Inside the sliding arm of a laboratory stand, a sprung lever clamps an 8 mm pillar. This bracket carries the lever's pivot and closes the arm underneath. x runs from the pillar's axis toward the lever, heights from the arm's underside.

The arm is a shell, open below. Its room starts at x = -8 mm and is 16 mm wide, with 3.5 mm corners, walls leaning in 0.75° and a roof at 21.5 mm. A boss 11.2 mm across surrounds the pillar from the roof down to 18.5 mm. The lever turns on a 2 x 14 mm pin at x = 8.5, height 18.5, already fitted when the bracket comes up from below. Its web is 3.6 mm thick and stays above height 4 mm; its pad begins at x = 12.4.

The pin pushes down with 10.5 N and away from the pillar with 15.5 N whenever the lever is at rest. The arm's load also presses the pillar sideways on the bracket's lower end with 7 N. Quantity: 1,500 a year.

The pin is already in the lever when this part arrives, so a closed hole can't take it. Each cheek has a 2.15 mm slot, open at the top, and the pin drops to its round bottom. The spring's steady push is downward and outward, against the slot's floor and side.

The cheeks are about 3 mm thick at the pin and hold 2.4 mm of it each. The pin's load is √(10.5² + 15.5²) = 19 N, so the bearing pressure is 19 / (2 x 2 x 2.4) = 2 MPa, low enough for ABS under constant load. The arm's walls keep the pin from sliding out endways. Nearer the pillar the cheeks thin to 1.4 mm at the boss's height, to clear it.

A 2 mm floor with an 8.2 mm hole guides the pillar at the bottom. The outside leaves 0.1 mm a side in the arm, where it is glued. With slots and cheeks open upward, it is injection moulded without slides.

CAD program (build123d, mm):

```python
"""Lever cradle. Closes the slider from below round the rod and carries the lever's pin."""

from math import radians, tan
from build123d import *

DRAFT = 0.75
ROD_D = 8
SLIDER_X = (-10, 64)
SLIDER_W = 20
SLIDER_H = 23.5
SLIDER_WALL = 2
TRIGGER_X = (11.5, 36.5)
PIVOT = (8.5, 18.5)
PIVOT_D = 2
REARWARD = Rot(X=-90)
CUT = Mode.SUBTRACT


def peg(d, start, end, draft=0.0):
    """A pin along z, d across at its start, that narrows toward its end by the draft."""
    pin = Plane((0, 0, start), z_dir=(0, 0, end - start))
    length = abs(end - start)
    return Solid.make_cone(d / 2, d / 2 - length * tan(radians(draft)), length, pin) if draft else Solid.make_cylinder(d / 2, length, pin)


def slab(size, radius, start, end, draft=DRAFT, centre=(0, 0)):
    """A rounded block along z that narrows from its start toward its end."""
    with BuildPart() as body:
        for z, less in ((start, 0), (end, abs(end - start) * tan(radians(draft)))):
            with BuildSketch(Plane((*centre, z))):
                RectangleRounded(size[0] - 2 * less, size[1] - 2 * less, radius - less)
        loft(ruled=True)
    return body.part


SLIDER_ROOF = SLIDER_H - SLIDER_WALL

half, start, end = SLIDER_W / 2 - SLIDER_WALL - 0.1, SLIDER_X[0] + SLIDER_WALL + 0.1, TRIGGER_X[0]
with BuildPart() as piece:
    add(slab((40, 2 * half), 3.5, 0, SLIDER_ROOF, centre=(start + 20, 0)))
    chamfer(piece.faces().sort_by(Axis.Z)[-1].edges(), 0.8)
    add(Pos(end, -20, 0) * Rot(Y=-DRAFT) * Pos(Z=-5) * Solid.make_box(40, 40, 40), mode=CUT)
    add([slab((60, 9), 1, 2, SLIDER_H, -DRAFT / 1.5), slab((40, 2 * half - 3.6), 1, 2, SLIDER_H, -DRAFT / 1.5, (-14, 0))], mode=CUT)  # thick cheeks keep both ends of the pin
    add([peg(ROD_D + 0.2, 0, 2), Pos(PIVOT[0], 0, PIVOT[1]) * REARWARD * peg(PIVOT_D + 0.15, -20, 20)], mode=CUT)
    add(slab((PIVOT_D + 0.15, 40), 0.3, PIVOT[1], SLIDER_H, -1, (PIVOT[0], 0)), mode=CUT)

result = piece.part
```
